The airboat's dummy V8 has an exhaust header and silencer on each side, made as two halves bonded on a flat face. Design the outer half, the one that people see. The same part must fit both sides of the engine: 12,000 a year.

Datum: the joint face, midway between the ports, y down. The inner half's outline, which yours must match, has four 6.8 mm pipes from ports at x ±9 and ±32. Their tops are round and reach 2.9 mm above the datum. The outer two run straight down to y 6, then slant in to meet at x 0, y 20; the inner two run straight down into them. Crotches are rounded to 0.8 mm. All go on as one 6.8 mm pipe, with a collar 8.6 mm wide from y 30.8 to y 33.2, to a silencer 25 mm wide, from y 48 to y 89. A 6.8 mm tailpipe ends at y 97, with a half-round recess in its end, 4.4 mm wide and 2.5 mm deep. Two pegs, 2 mm across and 1.5 mm high, stand on the inner half at y 20 and y 42.

It carries no load and no heat, only spray and handling. Keep it light: it sits high on the boat.

Everything lies on one side of a flat face, so a simple two-part mould does it, parted at that face with no slides. ABS moulds the detail well and bonds to itself.

The pipes are half-round and solid, 3.3 mm deep. They could be cored to a 1.4 mm wall, with a groove 4 mm wide and 1.9 mm deep, but that would save less than 1 g and leave only 1.4 mm of joint face on each side to glue, so they stay solid. The silencer is 5 mm deep, so it is hollowed from the joint face to a wall of about 1.4 mm, which saves weight and avoids sink marks on its broad face.

Crotches between the pipes are rounded, so the mould has no sharp inner edges there. A raised collar on the down pipe and a 4.4 mm recess in the tail give the look of real pipework.

Two holes, 2.05 mm wide and 1.8 mm deep, take the pegs with room for glue. The shape is symmetrical about its down pipe, so one mould serves both sides.

The part in build123d (millimetres):

```python
"""Outer header."""

from functools import cache
from math import atan2, degrees
from build123d import *

ON_END = (Align.CENTER, Align.CENTER, Align.MIN)
SIDES = (-1, 1)  # the two ways along the boat from the down pipe
PIPE_D = 6.8
PORTS_X = (9, 32)
COLLECTOR = 20
COLLAR_AT = 32
MUFFLER_AT = 48
MUFFLER = (25, 10, 41)
TAIL_AT = 97


def rod(a, b, d, mode=Mode.ADD):
    """A round bar, or a hole, from a to b in the part being built."""
    a, b = Vector(a), Vector(b)
    with Locations(Plane(a, z_dir=b - a)):
        Cylinder(d / 2, (b - a).length, align=ON_END, mode=mode)


def stroke(a, b, width):
    """A round-ended line from a to b in the sketch being drawn."""
    a, b = Vector(a), Vector(b)
    with Locations((a + b) / 2):
        SlotCenterToCenter((b - a).length, width, rotation=degrees(atan2(b.Y - a.Y, b.X - a.X)))


def pipes():
    """The four primaries and the down pipe, flat: x along the boat, y up from the ports."""
    near, far = PORTS_X
    with BuildSketch() as flat:
        stroke((0, -COLLECTOR), (0, -MUFFLER_AT - 1), PIPE_D)
        for s in SIDES:
            stroke((s * far, -0.5), (s * far, -6), PIPE_D)
            stroke((s * far, -6), (0, -COLLECTOR), PIPE_D)
            stroke((s * near, -0.5), (s * near, -COLLECTOR + 4), PIPE_D)
        offset(amount=0.8)  # rounds the crotches
        offset(amount=-0.8)
    return flat.sketch


def muffler_half(inset):
    width, thick, length = MUFFLER
    with BuildPart() as can:
        with BuildSketch(Plane.XZ.offset(MUFFLER_AT)):
            Ellipse(width / 2 - 1.3 * inset, thick / 2 - inset)
        extrude(amount=length)
        with BuildSketch():
            with Locations((0, -MUFFLER_AT - length / 2)):
                Rectangle(2 * width, length - 2 * inset)
        extrude(amount=thick, taper=2, mode=Mode.INTERSECT)
    return can.part


HEADER_DOWELS = [(0, -COLLECTOR), (0, -MUFFLER_AT + 6)]


@cache
def header_half():
    """Half of a header and muffler, on its joint face."""
    with BuildPart() as half:
        extrude(pipes(), amount=PIPE_D / 2 - 0.1)
        fillet(half.edges().group_by(Axis.Z)[-1], PIPE_D / 2 - 0.4)
        rod((0, -COLLAR_AT + 1.2, 0), (0, -COLLAR_AT - 1.2, 0), PIPE_D + 1.8)
        rod((0, -MUFFLER_AT - MUFFLER[2] + 1, 0), (0, -TAIL_AT, 0), PIPE_D)
        rod((0, -TAIL_AT + 2.5, 0), (0, -TAIL_AT, 0), PIPE_D - 2.4, Mode.SUBTRACT)
        split(bisect_by=Plane.XY)
        add(muffler_half(0))
        add(muffler_half(1.4), mode=Mode.SUBTRACT)
    return half.part


with BuildPart() as header:
    add(header_half())
    for x, y in HEADER_DOWELS:
        rod((x, y, 0), (x, y, 1.8), 2.05, Mode.SUBTRACT)

result = header.part
```
